When the wearer of an artificial hand rests it on a table, its little-finger edge takes the rubbing and the knocks. This part protects that edge and keeps it from sliding. It lies in a recess of the painted plastic palm shell, 0.7 mm deep and 10.2 mm wide, which follows a slightly bowed line. With x outward from the hand's middle and z up from the wrist, the line passes through (36.2, 31), (38, 40), (39, 50), (40, 62) and (40.7, 73). The recess is 0.15 mm longer than the line at each end. With y from the wrist's axis toward the palm side, it reaches from y = -9.1 to 1.1. The back shell, which has no recess, takes its upper corner on the side of the hand's back: that shell's edge runs straight from y = -9, z = 69 to y = -6.4, z = 73. Use is from -10 to 50 °C, with skin grease and drops from 1 m. Nothing limits it outward except that the hand shouldn't look wider. 200 a year.

Grip and damping both point to rubber. I take chloroprene, which stands skin grease and weather better than natural rubber, and press it in a simple two-part mould that parts along the middle of the band.

The band is 10 mm wide and 1.3 mm thick: 0.7 mm fills the recess and 0.6 mm stands proud, so the painted edge beside it doesn't touch the table. It is moulded to the bowed line, so it lies in the recess without being forced and its adhesive isn't under constant pull.

One corner is cut off. At the upper end, toward the back of the hand, a square corner would reach over the seam with a triangle 2.6 mm wide and 4 mm high, and sit almost 0.7 mm deep in the back shell's wall. The cut goes straight through band and rib, from 5 mm below the upper end to 3.2 mm in from the side, which leaves 0.5 mm to the back shell. It takes only 0.2 mm off the top rib's rounded end.

Ten round ribs run across it, about 4 mm apart, with a radius of 1.3 mm. They stand some 1.4 mm above the band and resist sliding along the hand's edge. Their ends are rounded by 1 mm, so that they don't catch on a sleeve.

CAD program (build123d, mm):

```python
"""Edge pad."""

from build123d import *

EDGE_PAD = [(36.2, 31), (38, 40), (39, 50), (40, 62), (40.7, 73)]  # the line that it follows, x and z
EDGE_PAD_Y, EDGE_PAD_SUNK, EDGE_PAD_PROUD, RIBS, RIB_FIRST, RIB_PITCH, RIB_R = (-9, 1), 0.7, 0.6, 10, 0.04, 0.094, 1.3
EDGE_PAD_CORNER = (3.2, 5)  # cut off at the upper end beside the back shell, along y and z


def disc(at, d):
    return Face(Wire.make_circle(d / 2)).moved(Location((at[0], at[1], 0)))


def along_y(sketch, start, end=None):
    """A sketch in x and z, extruded along y from start to end, or start wide about the middle."""
    start, end = (-start / 2, start / 2) if end is None else (start, end)
    return Solid.extrude(Plane.XZ.offset(-start) * sketch, (0, end - start, 0))


def edge_band(inner, outer, longer=0.0):
    """A band along the palm's edge, in x and z."""
    line = [(x, z + longer * ((k == len(EDGE_PAD) - 1) - (k == 0))) for k, (x, z) in enumerate(EDGE_PAD)]
    sides = [Edge.make_spline([Vector(x + step, z) for x, z in line]) for step in (inner, outer)]
    return Face(Wire([*sides, *(Edge.make_line(sides[0] @ t, sides[1] @ t) for t in (0, 1))]))


crest = Edge.make_spline([Vector(x + EDGE_PAD_PROUD, z) for x, z in EDGE_PAD])
y0, y1 = EDGE_PAD_Y
with BuildPart() as pad:
    add(along_y(edge_band(-EDGE_PAD_SUNK, EDGE_PAD_PROUD), y0, y1))
    with BuildPart(mode=Mode.PRIVATE) as rib:
        add(along_y(disc((0, 0), 2 * RIB_R), y0 + 0.3, y1 - 0.3))
        fillet(rib.edges().filter_by(GeomType.CIRCLE), RIB_R - 0.3)
    with Locations(*[(p.X + 0.15, 0, p.Y) for p in (crest @ (RIB_FIRST + k * RIB_PITCH) for k in range(RIBS))]):
        add(rib.part)
    # the cut corner; the triangle stands out past the band's side and end
    (w, h), top = EDGE_PAD_CORNER, EDGE_PAD[-1][1]
    corner = Wire.make_polygon([(0, y0 - w, top - 2 * h), (0, y0 + 2 * w, top + h), (0, y0 - w, top + h)])
    add(Solid.extrude(Face(corner), (60, 0, 0)), mode=Mode.SUBTRACT)

result = pad.part
```
